On top of a painting robot's moving elbow, an air regulator and a trigger valve need a holder that stays put when a hose is pulled with 50 N. The elbow offers a flat pad, 88 × 84 mm. From the pad's centre, its M6 threads lie 30 mm to each side, in rows 26 mm toward one edge and 14 mm toward the other. The regulator is a 36 mm cube of 0.19 kg with two M5 threads in its back, 22 mm apart. The valve body is 44 × 27 × 18 mm, weighs 0.13 kg with its coil, and has two M3 through holes 35 mm apart. Solvent mist settles on everything; 300 are made a year.

Two light units need one upright wall and one foot, so a single fold does it. I cut the blank by laser from 3 mm DC01, fold it at 3 mm inside radius and powder coat it against the mist.

Coated all over, the bracket wouldn't surely be earthed: the coat would insulate it, and in solvent mist the bracket, the regulator or the valve could gather charge and spark. So before coating I mask one M6 hole on top of the foot, and one M5 and one M3 hole on the leg's outer face, each with a spot as wide as the screw head or nut that bears there: 10, 8.5 and 6 mm. The valve is painted too, so at assembly its body is scraped bare under the head of the screw that goes through that M3 hole. Once all is screwed on, measure from bracket, regulator and valve to the arm's earth: each must show less than 1 megohm.

The foot is 116 × 83 mm with four 6.6 mm holes. The leg is 118 mm high. The regulator's holes are at 49 and 71 mm, which leaves about 39 mm between the foot and the regulator for the M6 heads. The valve sits above and to one side, with its screws at 111 mm, so its lower fitting points down past the regulator.

A 50 N pull on the hose at the valve's upper fitting, whose mouth is 134 mm up, bends the fold with 50 × 134 = 6,700 N mm. Over 116 × 3² / 6 = 174 mm³ that is 39 MPa, well inside what mild steel bears.

The part in FreeCAD (millimetres):

```python
"""Valve bracket."""

import math
import FreeCAD as App
import Part
from FreeCAD import Vector

CLEAR = {3: 3.4, 4: 4.5, 5: 5.5, 6: 6.6, 8: 9, 10: 11, 12: 13.5, 16: 18}
UP = Vector(0, 0, 1)
LEFT = Vector(0, 1, 0)


def grid(xs, ys):
    return [(x, y) for x in xs for y in ys]


def both(size):
    return -size, size


def clearance(points, normal, m, depth):
    """Cutters for clearance holes that go down from a face with the given normal."""
    return [Part.makeCylinder(CLEAR[m] / 2, depth, point, normal * -1) for point in points]


PAD_POINTS = grid(both(30), [-26, 14])
BRACKET_X, BRACKET_Y, BRACKET_HEIGHT, BRACKET_T, BRACKET_BEND = (-72, 44), (-38, 45), 118, 3, 3
BRACKET_HOLES = clearance([Vector(x, y, BRACKET_T) for x, y in PAD_POINTS], UP, 6, BRACKET_T)
REGULATOR_AT = (2, 60)
VALVE_AT = (-45, 102)
REGULATOR_HOLES = clearance([Vector(REGULATOR_AT[0], BRACKET_Y[1], REGULATOR_AT[1] + z) for z in both(11)], LEFT, 5, BRACKET_T)
VALVE_POINTS = grid(both(17.5), [9])
VALVE_BOLTS = clearance([Vector(VALVE_AT[0] + x, BRACKET_Y[1], VALVE_AT[1] + y) for x, y in VALVE_POINTS], LEFT, 3, BRACKET_T)

(y0, y1), t = BRACKET_Y, BRACKET_T


def at(y, z):
    """A point of the section, on the bracket's low x end."""
    return Vector(BRACKET_X[0], y, z)


# Both bends share one centre
outer = BRACKET_BEND + t
yc, zc = y1 - outer, outer
c = math.sqrt(0.5)
section = Part.Wire([
    Part.LineSegment(at(y0, 0), at(yc, 0)).toShape(),
    Part.Arc(at(yc, 0), at(yc + outer * c, zc - outer * c), at(y1, zc)).toShape(),
    Part.LineSegment(at(y1, zc), at(y1, BRACKET_HEIGHT)).toShape(),
    Part.LineSegment(at(y1, BRACKET_HEIGHT), at(y1 - t, BRACKET_HEIGHT)).toShape(),
    Part.LineSegment(at(y1 - t, BRACKET_HEIGHT), at(y1 - t, zc)).toShape(),
    Part.Arc(at(y1 - t, zc), at(yc + BRACKET_BEND * c, zc - BRACKET_BEND * c), at(yc, t)).toShape(),
    Part.LineSegment(at(yc, t), at(y0, t)).toShape(),
    Part.LineSegment(at(y0, t), at(y0, 0)).toShape(),
])
bracket = Part.Face(section).extrude(Vector(BRACKET_X[1] - BRACKET_X[0], 0, 0))
# For earthing, one hole of each pattern is masked from the coat on the face it goes down from: spots of 10, 8.5 and 6 mm
bracket = bracket.cut(BRACKET_HOLES + REGULATOR_HOLES + VALVE_BOLTS)

result = bracket
Part.show(result)
```
